The left rear caster of a mower swivels freely and must drop 6 mm when the machine is lifted, which a magnet cap screwed on the stem's top reports. From the lawn and the swivel axis, two bearings of 10 mm bore have their outer end faces at z 132.5 and 160, and the wheel, 106 mm across and 44 wide, has its axle at z 53, trails by 18 mm, is centred sideways on the swivel axis, and has a hub 26 mm long over its 10 mm bushes; its outboard face is covered, so it can be held only from the mower's inner side. The caster carries 30 N at rest and up to 90 N from any direction in bumps, swings inside a well of 75 mm radius, lives in wet grass, and is needed 20,000 times a year.

One side of the wheel is closed, so a fork is out. A single 10 mm rod of 304 stainless runs down through the bearings, over the wheel, down its inner side and across as the axle. It has three bends of 12 mm radius. The leg stands 33 mm from the wheel's middle, which leaves 6 mm to the tyre.

The upper end is ground to 9.94 mm so that it slides in the bearings. It ends at z 167, and the cap's underside, 1 mm lower, has its 6 mm to fall. A stainless retaining ring for a 10 mm shaft, 1 mm thick, passes the weight to the lower bearing through a 1 mm washer. Its groove is 9.6 mm across and 1.1 mm wide, from z 130.5 up. The groove's shoulder is only 0.17 mm high, but 90 N on its 5.2 mm² is just 17 MPa.

That groove is the weakest section. Sideways at the ground, 90 N × 131 mm over 87 mm³ gives about 136 MPa, below the yield of about 200. A pin through a 3 mm hole at z 130 would leave only 48 mm³ and give up to about 245 MPa, so a hard side knock could bend the stem: it would hold only about 74 N of the 90. Both ends are tapped M5, for the magnet cap and the axle's end screw.

CAD program (build123d, mm):

```python
"""Left caster stem."""

import math
from build123d import *

TRAIL = 18
CASTER_R = 53
CASTER_DROP = 6
FLOOR_Z = 134
STEM_D = 10
STEM_BEND = 12
STEM_LEG = 33
STEM_KNEE = 115
TOWER_TOP = 158.5
SWIVEL_FLANGE = (25, 1.5)
SHANK_D = 9.94
SHANK_FOOT = 128
STEM_TOP = TOWER_TOP + SWIVEL_FLANGE[1] + 1 + CASTER_DROP


def outline(corners, z=0, inset=0):
    """A closed wire at height z through corners (x, y, radius), drawn in by inset: one size, or one for the side after each corner."""
    points = [Vector(c[0], c[1], z) for c in corners]
    insets = inset if isinstance(inset, list) else [inset] * len(points)
    way = math.copysign(1, sum(a.cross(b).Z for a, b in zip(points, points[1:] + points[:1])))
    bends = []
    for k, (p, corner) in enumerate(zip(points, corners)):
        u, v = (p - points[k - 1]).normalized(), (points[(k + 1) % len(points)] - p).normalized()
        p, turn = p + (v * insets[k - 1] - u * insets[k]) * (way / u.cross(v).Z), math.atan2(u.cross(v).Z, u.dot(v))
        r = max(corner[2] - min(insets[k - 1], insets[k]) * math.copysign(1, turn * way), 0.3) if len(corner) > 2 and corner[2] else 0
        leg = r * math.tan(abs(turn) / 2)
        bends.append((p - u * leg, p + (v - u).normalized() * (r / math.cos(turn / 2) - r), p + v * leg) if r else (p,))
    edges = []
    for bend, following in zip(bends, bends[1:] + bends[:1]):
        edges += [Edge.make_three_point_arc(*bend)] if len(bend) > 1 else []
        edges.append(Edge.make_line(bend[-1], following[0]))
    return Wire(edges)


def turned(profile, x=0, y=0):
    """A profile (r, z, radius of the corner) revolved about the upright through x, y."""
    return Solid.revolve(Face(outline(profile)).rotate(Axis.X, 90), 360, Axis.Z).translate((x, y, 0))


def peg(x, y, z0, z1, d0, d1=None):
    """An upright cylinder, or a cone from diameter d0 at z0 to d1 at z1."""
    return turned([(0, z0), (d0 / 2, z0), ((d1 or d0) / 2, z1), (0, z1)], x, y)


def facing(origin, way, x_dir=None):
    """The place of something whose own z points that way."""
    return Plane(origin=origin, z_dir=way, x_dir=x_dir or ((0, 1, 0) if abs(way[0]) > 0.9 else (1, 0, 0))).location


def cut(solids):
    """Takes solids out of the piece that is being built."""
    add(solids, mode=Mode.SUBTRACT, clean=False)


def ring(r0, r1, z0, z1, x=0, y=0):
    return turned([(r0, z0), (r1, z0), (r1, z1), (r0, z1)], x, y)


def stem_path(side):
    """The stem's corners from its top, about the swivel axis; side 1 for the right caster."""
    return [Vector(0, 0, STEM_TOP), Vector(0, 0, STEM_KNEE), Vector(-TRAIL, -side * STEM_LEG, STEM_KNEE), Vector(-TRAIL, -side * STEM_LEG, CASTER_R), Vector(-TRAIL, side * AXLE_END, CASTER_R)]


AXLE_END, HUB_HALF, STEM_PIN_D, STEM_TAP, STEM_TAP_DRILL = 13.3, 12, 3, (5, 12), (4.2, 15)
AXLE_PIN_Y = HUB_HALF + 4.3
SWIVEL_GROOVE = (9.6, 1.1, FLOOR_Z - SWIVEL_FLANGE[1] - 2)  # for the retaining ring under the swivel's washer: diameter, width and lower side

side = -1

corners = stem_path(side)
with BuildPart() as stem:
    with BuildLine() as path:
        FilletPolyline(*corners, radius=STEM_BEND)
    with BuildSketch(Plane.XY.offset(STEM_TOP)):
        Circle(STEM_D / 2)
    sweep(path=path.line)
    cut(ring(SHANK_D / 2, STEM_D, SHANK_FOOT, STEM_TOP + 1))
    cut([place * peg(0, 0, -depth, 1, d) for place in (Pos(corners[0]), facing(corners[-1], (0, side, 0))) for d, depth in (STEM_TAP, STEM_TAP_DRILL)])
    cut(ring(SWIVEL_GROOVE[0] / 2, STEM_D, SWIVEL_GROOVE[2], SWIVEL_GROOVE[2] + SWIVEL_GROOVE[1]))
    cut(peg(-TRAIL, -side * AXLE_PIN_Y, CASTER_R - 6, CASTER_R + 6, STEM_PIN_D))

result = stem.part
```
